The job here is to keep rain and spray mist out of a drone's electronics bay, where a removable plastic cover sits on a flat aluminium plate. Dealers take the cover off for service.

From the centre, the plate's edge is a hexagon 162 mm to the sides, with corners cut at 172 mm and rounded to 12 mm. Midway along each side, at radius 157 mm, a threaded bush of 4.7 mm diameter stands 2 mm proud; the cover is screwed down on these six bushes. Panel slots run through the plate between 151.4 and 153.2 mm from the centre, parallel to the sides, and must be covered too. Screw heads in the plate reach out to 150 mm toward the corners and 141 mm toward the sides.

We build 100 drones a year.

The bushes fix the closed gap at 2 mm, so the seal must be soft enough for six M3 screws and a thin cover. I use 3 mm foam, squeezed by a third.

The outside follows the plate's edge. The inside is the same kind of hexagon at 150 mm to the sides and 160 mm to the corners, which makes a band 12 mm wide at the sides. It covers the panel slots with 1.4 mm to spare on their inner edge and stays clear of the screw heads.

Six 6 mm holes pass the bushes without pinching the foam between bush and cover. They leave 2 mm of foam outside and 4 mm inside. The ring is one flat piece with no joint to leak, cut from sheet.

CAD program (build123d, mm):

```python
"""Canopy gasket."""

import math
from build123d import *

ARMS = 6
PLATE_FLAT, PLATE_CORNER, PLATE_R = 162, 172, 12
GASKET_T = 3
GASKET_FLAT = 150
GASKET_CORNER = 160
CANOPY_SCREW_R = 157


def round_arms(points, first=0):
    """The points of one arm, or of one side of the frame, for all six."""
    return [tuple(Vector(x, y).rotate(Axis.Z, first + 360 / ARMS * k))[:2] for k in range(ARMS) for x, y in points]


def rounded(points, radii, z=0):
    """A polygon with rounded corners, at height z."""
    with BuildSketch(Plane.XY.offset(z)) as outline:
        Polygon(*points, align=None)
        for point, radius in zip(points, radii if isinstance(radii, list) else [radii] * len(points)):
            if radius:
                fillet(outline.vertices().sort_by_distance(point)[0], radius)
    return outline.sketch


def hexagon(flat, corner, radius, z=0):
    """The outline of the body: a hexagon with its corners cut square to the arms."""
    half = (flat / math.cos(math.pi / ARMS) - corner) * math.tan(2 * math.pi / ARMS)
    return rounded(round_arms([(corner, -half), (corner, half)]), radius, z)


CANOPY_SCREWS = round_arms([(CANOPY_SCREW_R, 0)], 30)

with BuildPart() as gasket:
    with BuildSketch():
        add(hexagon(PLATE_FLAT, PLATE_CORNER, PLATE_R))
        add(hexagon(GASKET_FLAT, GASKET_CORNER, PLATE_R), mode=Mode.SUBTRACT)
        with Locations(CANOPY_SCREWS):
            Circle(3, mode=Mode.SUBTRACT)
    extrude(amount=GASKET_T)

result = gasket.part
```
